This shell closes the wiring end of a 480 V, IP67 cable connector for building sites, unscrews for rewiring, and carries a 670 N cord pull from gland nut to front housing. From its front edge it takes the front housing's notched 91 mm flange to 2 mm and meets its 84 x 2 thread at 2 to 12.5 mm, with a stop lug at 81 degrees clockwise from the top, seen from the front as all angles here, and a 76 x 2.5 O-ring on a 76.8 mm seat at 14.5 to 18 mm; it clears terminals 66 mm across to 43 mm, and guides a lock slide at 217 degrees, whose 3.5 mm tongue lies at 43.9 mm radius, moves 6.5 mm and hooks by a catch 8.8 mm back. The tail ends at 137 mm with a 63 x 2 thread for the nut, turned by spanner, around a 55 mm grommet; the nut's locking screw reaches in to 29.9 mm radius at 108 to 113 mm. Yearly need: 20,000.

An insulating shell needs no earth bond, so this is injection-moulded PA6 in a V0 grade, with an unscrewing core for the front thread. The inside narrows from the front to a 41 mm hole and the grommet's seat opens to the back, so both cores draw.

The O-ring runs in an 80.7 mm bore. Its gap is (80.7 − 76.8)/2 = 1.95 mm, a squeeze of 22% however tight the thread is. A lug stops the thread where the slide can lock.

Solid, the collar would be 6.7 mm thick outside the thread and would sink. Eleven pockets leave walls of 2.1 and 2.9 mm. The slide has a tunnel, and a window in which its catch hooks.

The neck is the weakest section in tension: 670 N over π(29.8² − 27.4²) = 430 mm² is 1.6 MPa. Ridges 1.4 mm high on it hold the nut's locking screw. Flats 69 mm across take a second spanner while the nut is turned. A slotted fin stands on top.

CAD program (build123d, mm):

```python
"""Rear housing. Z runs back from the connector's mouth, so the front edge lies at Z = 68; X is up, and angles run clockwise seen from the front."""

from math import cos, radians, sin
from build123d import *

DRAFT = 0.5
WALL = 3
PLAY = 0.25
FLANGE_R = 45.5
FLANGE_Z = 67
FLOOR_Z = FLANGE_Z + WALL
HOUSING_THREAD = 84
THREAD_Z = 72
THREAD_END = 80.5
SPIGOT_END = 86
SEAL_IN = 38.4
SEAL_OUT = 40.35
SEAL_Z = 82.5
STOP_AT, STOP_ARC = 81, 6  # two lugs end the thread's travel with the lock slide at its notch
COLLAR_R, COLLAR_Z, COLLAR_END, BODY_R = 48.7, 68, 88, 41.7
POCKET_IN, POCKET_OUT, POCKET_STEP, POCKET_ARC = 44.1, 45.8, 30.5, 26.5  # core out the collar
FLATS_R, FLATS_Z, FLATS_RUN_OUT, FLARE_R, FLARE_Z = 34.5, 140, 12, 37.8, 154
FIN_TOP, FIN_FRONT, FIN_BACK, FIN_WIDTH = 50, 114, 127.5, 7.5
TEETH_ROOT_R, TEETH_R, TEETH_END, TEETH_ANGLES = 29.8, 31.2, 184, (3, 22, 42, 56, 70, 88)
GLAND_THREAD = 63
TAIL_END = 205
SEAT_R = 27.5
SEAT_Z = 186
CABLE_WAY_R = 20.5
LOCK_AT, TUNNEL_ARC, TUNNEL_IN, TUNNEL_OUT, HOOD_R, GUIDE_END = 217, 20, 43.6, 47.7, 49.7, 102
CHEEKS, CHEEK_T = (-36.3, -18.4), 2.4
TONGUE_OUT = 47.4
CATCH_Z = 75
CATCH_WINDOW = 4
PAD_LENGTH = 8.5
LOCK_TRAVEL = 6.5


def polar(radius, angle):
    return radius * cos(radians(angle)), radius * sin(radians(angle))


def turned(*points, at=(0, 0), start=0, arc=360, mode=Mode.ADD):
    """Revolves an outline of (radius, z) corners; a point in a list is the middle of an arc."""
    with BuildSketch(Pos(at) * Rot(Z=start) * Plane.XZ.location) as outline:
        with BuildLine():
            for a, b, c in zip(points, points[1:] + points[:1], points[2:] + points[:2]):
                if isinstance(b, list):
                    ThreePointArc(a, tuple(b), c)
                elif not isinstance(a, list):
                    Line(a, b)
        make_face()
    return revolve(outline.sketch, Axis((*at, 0), (0, 0, 1)), arc, mode=mode)


def band(r0, r1, z0, z1, **how):
    """A plain ring, or a sector of one."""
    return turned((r0, z0), (r1, z0), (r1, z1), (r0, z1), **how)


def sector(r0, r1, middle, arc):
    with BuildSketch(mode=Mode.PRIVATE) as face:
        Circle(r1)
        Circle(r0, mode=Mode.SUBTRACT)
        Polygon((0, 0), polar(2 * r1, middle - arc / 2), polar(2 * r1, middle + arc / 2), align=None, mode=Mode.INTERSECT)
    return face.sketch


def slide_tunnel():
    with BuildPart(mode=Mode.PRIVATE) as tunnel:
        with BuildSketch(Plane.XY.offset(COLLAR_Z)):
            add(sector(TUNNEL_IN, TUNNEL_OUT, LOCK_AT, TUNNEL_ARC))
        extrude(amount=COLLAR_END + 2 - COLLAR_Z, taper=DRAFT)
    return tunnel.part


thread_r, tail_r, shoulder = HOUSING_THREAD / 2, GLAND_THREAD / 2, SPIGOT_END + PLAY
with BuildPart() as housing:
    # Collar, tapered body, flare, neck and threaded tail
    turned((0, COLLAR_Z), (COLLAR_R - 0.4, COLLAR_Z), (COLLAR_R, COLLAR_Z + 0.4), (COLLAR_R, COLLAR_END - 2.5),
           [COLLAR_R - 0.8, COLLAR_END - 0.8], (COLLAR_R - 2.5, COLLAR_END), (BODY_R, COLLAR_END + 1), [39.8, 120], (36.7, FLATS_Z + 0.5),
           (36.3, FLARE_Z - 0.2), (FLARE_R - 1, FLARE_Z), [FLARE_R, FLARE_Z + 1.5], (FLARE_R - 1, FLARE_Z + WALL), (TEETH_ROOT_R, FLARE_Z + 4),
           (TEETH_ROOT_R, TEETH_END - 1), (tail_r, TEETH_END), (tail_r, TAIL_END - 1), (tail_r - 1, TAIL_END), (0, TAIL_END))
    # Spanner flats that run out into the taper
    with BuildSketch(*[Rot(Z=60 * k) * Plane.XZ.location for k in range(6)]):
        Polygon((FLATS_R, FLATS_Z), (FLATS_R + 5, FLATS_Z - FLATS_RUN_OUT), (FLATS_R + 4, FLARE_Z - 0.2), (FLATS_R, FLARE_Z - 0.4), align=None)
    extrude(amount=15, both=True, mode=Mode.SUBTRACT)
    # Teeth for the gland nut's locking screw, stepped to leave a split mould
    with BuildSketch(Plane.XY.offset(FLARE_Z + WALL)):
        for angle in TEETH_ANGLES:
            Rectangle(*polar(2 * TEETH_R, angle))
    extrude(amount=TEETH_END - FLARE_Z - WALL)
    # Slotted fin on top
    with BuildPart():
        with BuildSketch(Plane.YZ.offset(FLARE_R)), Locations((0, FIN_BACK - 10)):
            Rectangle(FIN_WIDTH, 20)
        extrude(amount=FIN_TOP - FLARE_R, taper=1)
        with BuildSketch(Plane.YZ.offset(FIN_TOP)), Locations((0, FIN_BACK - 12.5)):
            Rectangle(2.8, 20)
        extrude(amount=FLARE_R - FIN_TOP, taper=1, mode=Mode.SUBTRACT)
        split(bisect_by=Plane((FIN_TOP, 0, FIN_BACK - 2), z_dir=(FIN_FRONT + 2 - FIN_BACK, 0, 10)))
    # Cheeks beside the lock slide, the hood over its tunnel and the barb behind its pad
    with BuildSketch(Plane.YZ.offset(-COLLAR_R)), Locations([(y, (COLLAR_END + GUIDE_END) / 2 - 2) for y in CHEEKS]):
        Rectangle(CHEEK_T, GUIDE_END - COLLAR_END + 3.6)
    extrude(amount=30, taper=-DRAFT)
    band(COLLAR_R, 2 * COLLAR_R, COLLAR_Z, GUIDE_END + 1, mode=Mode.SUBTRACT)
    with BuildPart():
        with BuildSketch(Plane.YZ.offset(-HOOD_R)), Locations((sum(CHEEKS) / 2, COLLAR_Z)):
            Rectangle(CHEEKS[1] - CHEEKS[0] + CHEEK_T + 1, COLLAR_END - COLLAR_Z, align=(Align.CENTER, Align.MIN))
        extrude(amount=30, taper=-DRAFT)
        turned((COLLAR_R - 2, COLLAR_Z + 1), (COLLAR_R, COLLAR_Z + 1), (HOOD_R, CATCH_Z + CATCH_WINDOW), (HOOD_R, COLLAR_END - 1.5), (HOOD_R - 1, COLLAR_END - 0.4),
               (COLLAR_R - 3, COLLAR_END - 0.2), mode=Mode.INTERSECT)
    stop_z = GUIDE_END + PAD_LENGTH + LOCK_TRAVEL
    with BuildPart():
        with BuildSketch(Plane.YZ.offset(-BODY_R)), Locations((polar(BODY_R, LOCK_AT)[1], stop_z)):
            Rectangle(3, 16)
        extrude(amount=15, taper=-DRAFT)
        turned((39, stop_z), (BODY_R + 1.8, stop_z), (BODY_R + 1.8, stop_z + 1), (39, stop_z + 7), mode=Mode.INTERSECT)
    # Thread, the O-ring's bore with its lead-in, wiring room and grommet seat
    turned((0, COLLAR_Z), (FLANGE_R + 0.5, COLLAR_Z), (FLANGE_R + 0.4, THREAD_Z), (thread_r, THREAD_Z), (thread_r, THREAD_END + 0.4),
           (SEAL_OUT + 0.6, THREAD_END + 0.4), (SEAL_OUT, SEAL_Z), (SEAL_OUT - 0.04, shoulder), (SEAL_IN, shoulder),
           (38, 102), [36.4, 120], (FLATS_R - WALL + 0.2, FLATS_Z), (FLATS_R - WALL, FLARE_Z), (TEETH_ROOT_R - 2.4, FLARE_Z + 1.5), (TEETH_ROOT_R - 2.8, SEAT_Z - 5),
           (CABLE_WAY_R, SEAT_Z - 4.8), (CABLE_WAY_R, SEAT_Z - 2), (SEAT_R, SEAT_Z - 1), (SEAT_R + 0.2, TAIL_END), (0, TAIL_END), mode=Mode.SUBTRACT)
    # The thread's stop lug and the collar's pockets
    band(thread_r + 0.4, FLANGE_R + 1, FLOOR_Z + PLAY, THREAD_Z, start=STOP_AT, arc=STOP_ARC)
    with BuildSketch(Plane.XY.offset(FLOOR_Z)):
        add([sector(POCKET_IN, POCKET_OUT, LOCK_AT + 180 + POCKET_STEP * k, POCKET_ARC) for k in range(-5, 6)])
    extrude(amount=COLLAR_END - WALL - FLOOR_Z, taper=DRAFT, mode=Mode.SUBTRACT)
    # The slide's tunnel, and the window in which its catch hooks until a screwdriver presses it in
    add(slide_tunnel(), mode=Mode.SUBTRACT)
    with BuildPart(mode=Mode.SUBTRACT):
        with BuildSketch(Plane.YZ.offset(-COLLAR_R)), Locations((polar(TUNNEL_OUT, LOCK_AT + 6)[1], CATCH_Z)):
            Rectangle(6, CATCH_WINDOW + 0.4)
        extrude(amount=20, taper=1)
        band(TONGUE_OUT, 2 * COLLAR_R, COLLAR_Z, COLLAR_END, mode=Mode.INTERSECT)

result = housing.part
```
